Design the block that holds a belt axis's drive shaft. Zero is the shaft's axis at mid-belt; x points to the carriage, y along the shaft, z up.

A pulley 39 across and 31 long turns between 15×32×9 bearings centred at y ±22.5. Caps 50 across, 3 thick at +y and 5 at -y, hold them with four M3 screws on a 41 circle. At x 34 is an end plate, with a window for the belt 30 wide and 45 high, centred on zero: M5 screws at y ±23.5, z ±11, and 4 mm dowels at y ±23.5. The motor plate sits at y -31: M5 at x ±22, z ±22. At +y: a socket panel, M3 at x 28, z -25 and 5, and an M4 earth screw. The block's top meets a cover at z 30.

The belt pulls 1,200 N along x; a second, 400 N upward at y -51.5. A new belt pushed in below must come out above unaided. 500 a year.

Alignment of the two bearings matters most, so this is one block of 6061-T6, 68 × 62 × 60, with both 32 mm seats bored straight through in one pass. There are no shoulders inside; the caps stop the outer rings. They sit in recesses 3 mm deep; the one at -y stands 2 mm proud.

The pulley enters through a pocket open toward the end plate, 34 wide and 45 high. Its back is a half round about the shaft, radius 22.5, so a belt pushed in along the bottom is led round and out at the top. The pocket's corners have a 6.5 mm radius, which still clears the flanges by about 0.8 mm.

That leaves side walls 14 mm thick for the seats and for M5 threads 11 deep, and 7.5 mm above and below. Belt pull presses the block against the end plate, so those screws mainly hold it in place.

The model, in build123d:

```python
"""Drive housing."""

import math
from build123d import *

PX = (1, 0, 0)
PY = (0, 1, 0)
NY = (0, -1, 0)
NZ = (0, 0, -1)
SIDES = (-1, 1)
CORNERS = [(a, b) for a in SIDES for b in SIDES]
PITCH = {3: 0.5, 4: 0.7, 5: 0.8, 6: 1.0}
RUN_OUT = 2  # pitches of drilled hole under a thread
DOWEL_D = 4
DOWEL_DEPTH = 6.5
SHORT_M3 = 5.8  # thread depth for an M3 x 6 through sheet
HEIGHT = 70
AXIS_Z = 40
DRIVE_X = -46
PLATE_T = 12
WINDOW_H = 45
HOUSING_L, HOUSING_W, HOUSING_H, HOUSING_R = 2 * (-DRIVE_X - PLATE_T), 62, 2 * (HEIGHT - AXIS_Z), 2  # its top meets the cover in a seam
POCKET_W, POCKET_H, POCKET_R = 34, WINDOW_H, 6.5  # its back is round about the shaft and leads a new belt round the pulley
DRIVE_BEARING = (15, 32, 9)
CAP_T = 3
CAP_CIRCLE = 41
CAP_RECESS_D = 50.4
CAP_SCREWS = [(a * CAP_CIRCLE / 2 * math.cos(math.pi / 4), b * CAP_CIRCLE / 2 * math.sin(math.pi / 4)) for a, b in CORNERS]
CAP_THREAD = 6
EARTH_SCREW = (-20, -23)
EARTH_THREAD = 8.5
MOUNT_Y, MOUNT_Z, MOUNT_THREAD = 23.5, 11, 11
MOUNT_SCREWS = [(a * MOUNT_Y, b * MOUNT_Z) for a, b in CORNERS]
PLATE_SCREWS, PLATE_THREAD = [(a * 22, b * 22) for a, b in CORNERS], 9
HOUSING_Y = HOUSING_W / 2
BRACKET_SCREWS = [(28, -25), (28, 5)]


def facing(way, point=(0, 0, 0)):
    """A place whose z points that way."""
    return Plane(origin=point, x_dir=PY if way[0] else PX, z_dir=way).location


def on(way, points):
    return Locations(*[facing(way, p) for p in points])


def drill_depth(size, thread):
    return thread + RUN_OUT * PITCH[size]


class TappedHole(BasePartObject):
    """A blind metric thread with the drilled hole under it."""

    def __init__(self, size, thread):
        core = Solid.make_cylinder((size - PITCH[size]) / 2, drill_depth(size, thread), Plane(origin=(0, 0, 0), z_dir=NZ))
        super().__init__(Solid.make_cylinder(size / 2, thread, Plane(origin=(0, 0, 0), z_dir=NZ)) + core, mode=Mode.SUBTRACT)


class Bore(BasePartObject):
    """A plain hole into the face, with a lead-in or a countersink of 90 degrees at its mouth."""

    def __init__(self, d, depth, lead=0.0):
        down = Plane(origin=(0, 0, 0), z_dir=NZ)
        hole = Solid.make_cylinder(d / 2, depth, down)
        super().__init__(hole + Solid.make_cone(d / 2 + lead, d / 2, lead, down) if lead else hole, mode=Mode.SUBTRACT)


with BuildPart() as housing:
    Box(HOUSING_L, HOUSING_W, HOUSING_H)
    fillet(housing.edges().filter_by(Axis.Y).group_by(Axis.X)[0].sort_by(Axis.Z)[-1], HOUSING_R)
    with BuildPart(mode=Mode.SUBTRACT) as pocket:
        with BuildSketch(Plane.XZ):
            with Locations((HOUSING_L / 2, 0)):
                SlotCenterToCenter(HOUSING_L, POCKET_H)
        extrude(amount=POCKET_W / 2, both=True)
        fillet(pocket.faces().filter_by(Plane.XZ).edges(), POCKET_R)
    for s in SIDES:
        way, floor = (0, s, 0), s * (HOUSING_Y - CAP_T)
        with on(way, [(0, s * HOUSING_Y, 0)]):
            Bore(CAP_RECESS_D, CAP_T)
        with on(way, [(0, floor, 0)]):
            Bore(DRIVE_BEARING[1], HOUSING_Y, 0.3)
        with on(way, [(x, floor, z) for x, z in CAP_SCREWS]):
            TappedHole(3, CAP_THREAD)
    with on(NY, [(x, -HOUSING_Y, z) for x, z in PLATE_SCREWS]):
        TappedHole(5, PLATE_THREAD)
    with on(PY, [(x, HOUSING_Y, z) for x, z in BRACKET_SCREWS]):
        TappedHole(3, SHORT_M3)
    with on(PY, [(EARTH_SCREW[0], HOUSING_Y, EARTH_SCREW[1])]):
        TappedHole(4, EARTH_THREAD)
    with on(PX, [(HOUSING_L / 2, y, z) for y, z in MOUNT_SCREWS]):
        TappedHole(5, MOUNT_THREAD)
    with on(PX, [(HOUSING_L / 2, s * MOUNT_Y, 0) for s in SIDES]):
        Bore(DOWEL_D, DOWEL_DEPTH, 0.3)

result = housing.part
```
